The moving arm of a breaker pole takes 600 A through its hinge, half of it through this loose bridge, which lies on the arm's flank and, 30 mm lower, on a fixed copper heel flush with that flank. At both places a 12 mm journal passes through it, and a disc spring of 25 mm outside diameter presses on its outer face with 540 N while the arm swings through 18°. A shoulder of the fixed block stands 13.5 mm behind the line of the two journals, and 6,000 bridges are needed a year.

The bridge has to lie flat on two surfaces and pass 300 A between them. Copper strip 4.8 mm thick and 22 mm wide between the eyes gives 106 mm², or 2.8 A/mm².

Each end is a 26 mm disc, so the rim of the 25 mm spring is carried all round, and 0.5 mm remains to the shoulder. The holes are 12.2 mm, a little loose on the journals, so the springs and not the holes decide how the bridge seats. Inside corners between discs and waist have a 5 mm radius.

It is blanked from strip, and the volume suits a die. Blanking rolls one edge and bows the piece slightly, so both sides are ground. Silver plating keeps the sliding contact on the arm from oxidising.

The model, in build123d:

```python
"""Hinge cheek. A loose bridge from the block's heel to the arm. The disc springs press it from outside, and carry no current.

x runs to the rear and y up, both from the breaker's origin, so the line of the journals is x = 304, with the arm's journal at y = 250. The springs press on the face z = 0."""

import math
from build123d import *

def polar(radius, angle, about=(0, 0)):
    return (about[0] + radius * math.cos(math.radians(angle)), about[1] + radius * math.sin(math.radians(angle)))


HINGE = (304, 250)
FINGER_T = 4.8
HINGE_D = 12
HINGE_BOLTS = [HINGE, (HINGE[0], 220)]
CHEEK_R = 13


def level(z):
    return Plane.XY.offset(z)


FLAT = level(0)


def box(u0, u1, v0, v1, radius=0):
    return [(u0, v0, radius), (u1, v0, radius), (u1, v1, radius), (u0, v1, radius)]


def outline(plane, *polygons):
    """Polygons of corners (u, v) or (u, v, radius)."""
    with BuildSketch(plane) as sketch:
        for corners in polygons:
            spots, rounds = [Vector(c[0], c[1]) for c in corners], []
            for k, (corner, spot) in enumerate(zip(corners, spots)):
                radius = corner[2] if len(corner) > 2 else 0
                back, on = (spots[k - 1] - spot).normalized(), (spots[(k + 1) % len(spots)] - spot).normalized()
                half = math.radians(back.get_angle(on)) / 2
                reach = radius / math.tan(half)
                rounds.append([spot + back * reach, spot + (back + on).normalized() * (radius / math.sin(half) - radius), spot + on * reach] if radius else [spot])
            with BuildLine():
                for k, arc in enumerate(rounds):
                    if (arc[0] - rounds[k - 1][-1]).length > 1e-6:
                        Line(rounds[k - 1][-1], arc[0])
                    if len(arc) == 3:
                        ThreePointArc(*arc)
            make_face()
    return sketch.sketch


def discs(plane, places, diameter):
    with BuildSketch(plane) as sketch:
        with Locations(*places):
            Circle(diameter / 2)
    return sketch.sketch


def holes(plane, places, diameter, depth):
    extrude(discs(plane, places, diameter), depth, mode=Mode.SUBTRACT)


def is_nook(plate, edge):
    return sum(plate.part.is_inside(edge.center() + Vector(polar(0.1, angle))) for angle in range(1, 360, 10)) > 20


def blend(plate, radius):
    """Rounds the sharp inside corners of a flat piece."""
    fillet([edge for edge in plate.edges().filter_by(Axis.Z) if is_nook(plate, edge)], radius)


(y, high), (_, low) = HINGE_BOLTS
with BuildPart() as cheek:
    extrude(outline(FLAT, box(y - CHEEK_R + 2, y + CHEEK_R - 2, low, high)), FINGER_T)
    extrude(discs(FLAT, HINGE_BOLTS, 2 * CHEEK_R), FINGER_T)
    blend(cheek, 5)
    holes(FLAT, HINGE_BOLTS, HINGE_D + 0.2, FINGER_T)

result = cheek.part
```
